Four posts guide the scanning head in the lid of a PCR instrument. Each stands on the head's 3 mm base plate, over a hole countersunk from below for M4, and slides in a plastic bush in the lid's frame. Heights are from the plate's top, with the head in working position.

The bush has an 8 mm bore from 97.5 to 107.5 mm. The head can sink 3.5 mm and rise 14.5 mm from there.

A motor-driven yoke, 2 mm thick with 8.3 mm holes, has its underside at 72.5 mm. Under it a spring, 9.6 mm inside and 12 mm outside, must be 32 mm long to give its 25 N. The yoke must be stopped 10 mm lower; a stalled motor then puts 73 N on each post. When it rises 5.5 mm, it must pick up the head.

With the lid locked, its motor can push sideways with 79 N, shared by the four. Order quantity is 6,000 a year.

Everything the post does happens at a set height, so it is a stepped bar turned from stainless 303, which machines well and slides in a plastic bush without rusting.

From the plate up:

- 12 mm diameter to 40.5 mm. Its shoulder seats the spring: 72.5 - 32 = 40.5.
- 9.3 mm to 62.5 mm. It guides the spring with 0.15 mm to each side, and its end stops the yoke, whose holes are only 8.3 mm.
- 7.9 mm to the top, for yoke and bush.
- A groove for a 6 mm retaining clip, whose underside sits at 80 mm. The yoke's top meets it after rising 5.5 mm.

The post is 108.5 mm long, so with the head at its lowest 7 mm of full diameter still sit in the bush.

The groove is the weakest section. A quarter of 79 N at the bush's far end gives 20 x 27.5 / 21.2 = 26 MPa, which is low. An M4 thread, 11 mm deep, takes the screw from below.

The part in build123d (millimetres):

```python
"""Post."""

from functools import cache
from build123d import *

BASE_T = 3
PLATE_Z = 143.5
PELTIER_T = 4
BLOCK_H = 14.5
BLOCK_Z = PLATE_Z + PELTIER_T
BLOCK_TOP = BLOCK_Z + BLOCK_H
FILM_Z = BLOCK_TOP + 5.8
CONTACT_T = 3
FOIL_T = 0.3
BACKING_T = 6.4
SPACER_T = 3
BASE_Z = FILM_Z + CONTACT_T + FOIL_T + BACKING_T + SPACER_T
BASE_TOP = BASE_Z + BASE_T
SEAT_Z = 224
YOKE_Z = 256
CLIP_Z = 263.5
POST_END = 292
OVERRUN = 10


def turned(*outline):
    """A body of revolution about z from its (diameter, z) corners."""
    with BuildPart() as body:
        with BuildSketch(Plane.XZ):
            Polygon(*[(d / 2, z) for d, z in outline], align=None)
        revolve()
    return body.part


POST_OUTLINE = [(d, z - BASE_TOP) for d, z in ((12, BASE_TOP), (12, SEAT_Z), (9.3, SEAT_Z), (9.3, YOKE_Z - OVERRUN), (7.9, YOKE_Z - OVERRUN), (7.9, POST_END - 0.5), (6.9, POST_END))]


@cache
def ring(outside, bore, high):
    with BuildPart() as body:
        with BuildSketch():
            Circle(outside / 2)
            if bore:
                Circle(bore / 2, mode=Mode.SUBTRACT)
        extrude(amount=high)
    return body.part


with BuildPart() as post:
    add(turned((4, 0), *POST_OUTLINE, (0, POST_END - BASE_TOP), (0, 11), (4, 11)))
    add(ring(9, 6, 0.8).moved(Pos(0, 0, CLIP_Z - BASE_TOP - 0.1)), mode=Mode.SUBTRACT)  # groove for a DIN 6799 clip

result = post.part
```
